- Closes the motor room in the foot of a table-mounted robot, to keep fingers and dropped screws out.
- It lies in a round recess in the foot's underside, 126 mm across and 7 mm deep. The table closes the recess's mouth, so nothing may stand out of it.
- The motor room opens into the recess's ceiling with a diameter of 104 mm.
- The ceiling has four M4 threads on a 114 mm circle, evenly spaced.
- No load but its own weight. Dry workshop air.
- It comes off when the motor is serviced, with the robot off its table.
- 500 a year.

With no load to carry, this is a flat disc of 2 mm 5052 sheet, laser cut and tumbled to take off the edges. No bend or tapped hole is needed.

At 125.6 mm it has 0.2 mm of play all round in the recess. Its four 4.5 mm holes leave about 3.5 mm of sheet to the edge. Under M4 button heads, 2.2 mm high, the stack takes 4.2 of the recess's 7 mm, so the heads stay 2.8 mm clear of the table.

The disc overlaps the motor room's edge by nearly 11 mm. It is symmetrical, so it fits either way up and in any of four positions.

CAD program (CadQuery, mm):

```python
"""Bottom plate."""

import cadquery as cq

CLEAR = {3: 3.4, 4: 4.5, 5: 5.5, 6: 6.6, 8: 9}
BOTTOM_D = 126
CAP_T, CAP_PLAY = 2, 0.4

result = (
    cq.Workplane("XY")
    .circle((BOTTOM_D - CAP_PLAY) / 2)
    .extrude(CAP_T)
    .faces(">Z")
    .workplane(origin=(0, 0, CAP_T))
    .polarArray(57, 45, 360, 4)
    .hole(CLEAR[4])
)
```
